- Joins an air piston to a cross pin that swings two gripper jaws; one per gripper, 800 a year.
- Datum: the face that the piston seats on, z toward the jaws.
- Piston: 7 mm long, with an M3 thread right through. The last 0.8 mm of its far end is slotted for a driver.
- Bearing: a 4 mm H7 bush. Beyond it an O-ring 4 × 1.5 sits in a 6.65 mm pocket and is pushed on over the piston end.
- Cross pin: a hardened roller, 2 × 7 mm, centred at z 22.95. It must not slide in the rod.
- Jaw arms: slit 3.4 mm wide around the rod, in line with its axis.
- Load: 66 N pull and 76 N push at 8 bar, over 4.27 mm of travel.
- Greased, indoors.

A seal runs on this rod, so it is stainless 303, turned and then ground to 3.96 mm on the track. That leaves 0.04 mm of play in the bush and squeezes the O-ring by 10%.

The M3 end is 5.7 mm long and stops short of the piston's driver slot. A relief of 2.3 mm diameter lets the piston seat on the shoulder. Its section of 4.15 mm² carries the 66 N pull at 16 MPa. From the 3.4 mm shoulder a 14° cone, 1.1 mm long, rises to full diameter. It starts inside the O-ring's bore and so guides the ring on without cutting it.

The head is turned to 5.2 mm and milled to 3.2 × 4 mm, which leaves 0.2 mm of play in the slit arms. The flats run 1.4 mm down the shank. The cross hole is reamed 0.01 mm under the roller for a press fit.

The model, in CadQuery:

```python
"""Piston rod."""

import math
import cadquery as cq

M3 = 3
LEAD = 0.2  # lead-in of the small holes and pins
PIVOT_Y = 12
PIVOT_Z = 38
RING_GROOVE_Z = 1
RING_T = 1
CAP_Z = RING_GROOVE_Z + RING_T  # height of the cylinder's end cap above the gripper's base; a ring in a groove holds it
CAP_L = 5
BUSH_BORE = 4
PISTON_L = 7
SLIT_W = 3.4
PIN_D = 2
PRESS = 0.01  # the rollers are pressed into reamed holes
PIN_HOLE_D = PIN_D - PRESS
CLOSED = -5
ROD_D, ROD_THREAD_L, RELIEF_D, RELIEF_W = BUSH_BORE - 0.04, 5.7, 2.3, 1.2
SHOULDER_D, ROD_LEAD = 3.4, 1.1  # a 14 degree cone that starts inside the seal's bore
HEAD_D, HEAD_H, HEAD_BEVEL = 5.2, 4, 0.6  # as turned
HEAD_T, HEAD_W, HEAD_NECK = SLIT_W - 0.2, 4, 1.4  # its flats, which run on down the shank


def drive_height(angle):
    """Height of the drive pin when the jaws stand open by that angle."""
    return PIVOT_Z + PIVOT_Y * math.tan(math.radians(angle))


ROD_PIN_Z = round(drive_height(CLOSED) - (CAP_Z + CAP_L + PISTON_L), 2)  # closed, the piston rests on the cap
HEAD_Z = ROD_PIN_Z - HEAD_H / 2


def sunk_hole(points, diameter, depth, sink=None):
    """A hole with a 90 degree lead-in, at the current points."""
    return points.cskHole(diameter, sink or diameter + 2 * LEAD, 90, depth)


flank = (M3 - RELIEF_D) / 2
rod = (
    cq.Workplane("XZ")
    .polyline([(0, -ROD_THREAD_L), (RELIEF_D / 2, -ROD_THREAD_L), (M3 / 2, flank - ROD_THREAD_L), (M3 / 2, -RELIEF_W),
               (RELIEF_D / 2, -RELIEF_W), (RELIEF_D / 2, 0), (SHOULDER_D / 2, 0), (ROD_D / 2, ROD_LEAD), (ROD_D / 2, HEAD_Z),
               (HEAD_D / 2, HEAD_Z), (HEAD_D / 2, HEAD_Z + HEAD_H), (0, HEAD_Z + HEAD_H)])
    .close()
    .revolve(360, (0, 0, 0), (0, 1, 0))
    .faces(">Z").edges().chamfer(HEAD_BEVEL)
)
flats = (
    cq.Workplane("XY", origin=(0, 0, HEAD_Z - HEAD_NECK))
    .circle(HEAD_D)
    .rect(HEAD_T, HEAD_W)
    .extrude(HEAD_NECK + HEAD_H)
)
rod = rod.cut(flats)
pin = rod.copyWorkplane(cq.Workplane("YZ", origin=(HEAD_T / 2, 0, 0))).pushPoints([(0, ROD_PIN_Z)])
rod = sunk_hole(pin, PIN_HOLE_D, HEAD_T)

result = rod
```
